- Job: gives a toy's plastic wheel its grip on tables and smooth floors.
- Rim: 36 mm in diameter and 3.2 mm wide. Round its middle runs a bead 0.4 mm high, 1.1 mm wide at the top and 1.9 mm at the foot.
- A child fits it by hand, without glue, and it must not creep off.
- The wheel's centre must stand at least 19 mm above the floor, to keep the gearbox clear. Over the tread there is room for 42 mm.
- The toy rocks from side to side by up to about 16 degrees, so the tread also runs on its edges.
- Load: normally under 1 N, and 20 N when someone leans on the toy.
- Quantity: 120,000 a year.

Grip on smooth floors and an easy stretch both point to natural rubber, pressed in a mould. The free bore is 35.2 mm, so the tyre sits on the 36 mm rim with a 2.3% stretch and holds itself. Passing over the 36.8 mm bead takes 4.5%, which a child's fingers can manage.

A groove in the bore matches the bead and keeps the tyre from walking off sideways. It is shallow enough to strip off the mould's core.

The outside is 39.6 mm, which puts the wheel's centre 19.8 mm above the floor, or slightly more once the tyre is stretched. That leaves 2.2 mm of rubber, or 1.8 mm over the groove. The width equals the rim's 3.2 mm. Both tread edges are rounded by 1.2 mm, with a 0.8 mm flat between them, so the tyre rolls over onto its side smoothly as the toy rocks.

The part in CadQuery (millimetres):

```python
"""Tyre. Drawn slack: it is stretched over the wheel, whose bead lies in its groove. Z = 0 is its middle plane."""

import cadquery as cq

RIM_D = 36.0
BEAD_W, BEAD_H, TYRE_STRETCH = 1.1, 0.4, 0.8
TYRE_D, TYRE_W, TREAD_R = 39.6, 3.2, 1.2

bore = (RIM_D - TYRE_STRETCH) / 2
tyre = (
    cq.Workplane("XZ")
    .moveTo(bore, -TYRE_W / 2)
    .lineTo(TYRE_D / 2 - TREAD_R, -TYRE_W / 2)
    .tangentArcPoint((TREAD_R, TREAD_R))
    .lineTo(TYRE_D / 2, TYRE_W / 2 - TREAD_R)
    .tangentArcPoint((-TREAD_R, TREAD_R))
    .lineTo(bore, TYRE_W / 2)
    .lineTo(bore, BEAD_W / 2 + BEAD_H)
    .lineTo(bore + BEAD_H, BEAD_W / 2)
    .lineTo(bore + BEAD_H, -BEAD_W / 2)
    .lineTo(bore, -BEAD_W / 2 - BEAD_H)
    .close()
    .revolve(360, (0, 0, 0), (0, 1, 0))
)

result = tyre
```
